- Closes the rear end of a crawler's side frame and joins it to the housing of the travel drive.
- Datum: the track's middle plane and the sprocket axis's height; the sprocket axis lies 334 behind the frame's end.
- In front: a channel 270 wide, centred, from 110 below to 105 above, with a 15 mm tie across its foot. Two foot strips reach 140 out and 135 down.
- Behind: a 25 mm motor plate, 85 to 110 inboard, with two tenons 50 high at 55 above and below. Two 15 mm ribs lie at 102.5 above and below, from 85 inboard to 127 outboard. A guard reaches 235 inboard and 140 up and down.
- Four hoses of up to 22 mm pass through 177 inboard, between 69 below and 67 above. Their nuts are 27 across flats.
- Load: 106 kN forward in the track's middle plane, and 7.9 kN m of drive torque.
- Mud and stones; 120 a year.

One flat plate can meet everything on both faces, so this is 20 mm S355, laser-cut with all its openings.

It measures 400 × 296 mm. Each edge stands past what is welded to it: 20 mm beside the channel, 10 past the guard inboard, 8 above and below the guard. Those ledges carry the fillet welds.

The pull acts 97.5 mm outboard of the motor plate's middle, a moment of 10.3 kN m. The ribs spread it across the plate. The channel's top and the tie stand behind them, so the plate is mostly squeezed there rather than bent.

Two slots of 25.6 × 50.6 mm take the tenons with 0.3 mm a side and set the motor plate's place before welding.

The hoses share one upright slot, 172 × 46 mm. With a 4 mm rubber liner 38 mm stay open, and a 27 mm nut measures 31 over its corners. The slot's round ends leave no sharp corner in a loaded plate.

CAD program (build123d, mm):

```python
"""End plate."""

from build123d import *

PLATE_T = 20
SLIP = 0.6
END_OUT, END_IN, END_HALF_H, END_R = 155, -245, 148, 15
MOTOR_PLATE_T = 25
MOTOR_FACE = -87
FACED_DEEP = 2
MOTOR_FRONT = MOTOR_FACE + FACED_DEEP
MOTOR_BACK = MOTOR_FRONT - MOTOR_PLATE_T
TENON_W = 50
TENON_AT = 55
PORT_OUT = -177
WINDOW_W = 46
WINDOW_L = 172

with BuildPart() as plate:
    with BuildSketch():
        with Locations(((END_OUT + END_IN) / 2, 0)):
            RectangleRounded(END_OUT - END_IN, 2 * END_HALF_H, END_R)
        with Locations((PORT_OUT, 0)):  # hose window
            SlotOverall(WINDOW_L, WINDOW_W, rotation=90, mode=Mode.SUBTRACT)
        with Locations((MOTOR_BACK + MOTOR_PLATE_T / 2, 0)), GridLocations(0, 2 * TENON_AT, 1, 2):  # for the motor plate's tenons
            Rectangle(MOTOR_PLATE_T + SLIP, TENON_W + SLIP, mode=Mode.SUBTRACT)
    extrude(amount=PLATE_T)

result = plate.part
```
